In a drone's atomizer a motor spins a disc that flings pesticide outward. Mist drifts back up toward the motor's shaft bearing, and this part must shield it.

Datum: the motor's output face, z up, on the shaft's axis.
- Motor can above: 58 mm across at z 0, 58.3 at z 12. M3 threads on a 52 mm circle at 45° and 225°.
- An 8 mm shaft comes down through the middle.
- The disc below is 82 mm across, with ribs up to z −27.5 and a hub, about 14 mm across, up to z −10.5. It turns at up to 16,000 rpm. Nothing may touch it.
- A fixed 8 mm feed tube comes down 42 mm from the axis, at 0°, and bends inward at z −9 to end near the hub.
- Load: its own weight, vibration and washing.
- 80,000 a year.

The shield is a bell over the disc's centre: a floor against the motor, a skirt that flares down, and a band round the can. Glass-filled nylon stays stiff in thin walls, and all of it opens in a straight pull.

The skirt flares from 63 to 76 mm and ends at z −24. That leaves 3.5 mm above the ribs, and the disc's rim stands 3 mm outside the skirt, so droplets leave freely while mist has only a narrow way back there.

The 2.5 mm floor has a 10 mm hole, 1 mm clear of the shaft all round, and two 3.4 mm screw holes. The band rises 12 mm round the can with about 0.3 mm of play a side. It guides the part on and covers the joint; the screws, with 0.2 mm a side in their holes, centre it.

A slot runs the full height at 0°, 10.5 mm wide at the bottom and 9.2 mm at the top. It clears the feed tube by about 1 mm each side, and it is open outward, so the tube goes in from the side once the shroud is on. Above and below the tube the slot stays open, and some mist can enter there.

The part in CadQuery (millimetres):

```python
"""Atomizer shroud."""

import cadquery as cq

COVE = 1.25
CLEAR = {3: 3.4, 4: 4.5, 5: 5.5, 6: 6.6, 8: 9}  # ISO 273 medium
CAN_D = 59
CAN_PCD = 52
SHROUD_D = 76
SHROUD_H = 24
SHROUD_T = 2.5
SHROUD_BAND = 12
FEED_D = 8


def outline(points):
    """A polygon through (x, y) or (x, y, corner radius)."""
    corners = [p[:2] for p in points]
    sketch = cq.Sketch().polygon(corners + corners[:1])
    for x, y, radius in (p for p in points if len(p) > 2):
        corner = cq.selectors.NearestToPointSelector((x, y, 0))
        sketch = sketch.reset().vertices(corner).fillet(radius)
    return sketch.reset()


top, rim = CAN_D / 2 + 2, SHROUD_D / 2
band = [(top - 2.2, 0, 1), (top - 2, SHROUD_BAND), (top - 0.2, SHROUD_BAND, 0.6), (top, 0)]
profile = outline(
    [(5, 0), *band, (rim, -SHROUD_H), (rim - 2, -SHROUD_H), (top - 1.4, -SHROUD_T, COVE), (5.1, -SHROUD_T)]
)
shroud = cq.Workplane("XZ").placeSketch(profile).revolve(360, (0, 0, 0), (0, 1, 0))

screws = (
    cq.Workplane("XY")
    .polarArray(CAN_PCD / 2, 45, 360, 2)
    .circle(CLEAR[3] / 2)
    .extrude(-SHROUD_T)
)

slot = cq.Sketch().rect(20, FEED_D + 2.5).vertices().fillet(2).reset()
feed = (
    cq.Workplane("XY", origin=(top + 6, 0, -SHROUD_H))
    .placeSketch(slot)
    .extrude(SHROUD_H + SHROUD_BAND + 1, taper=1)
)

result = shroud.cut(screws).cut(feed)
```
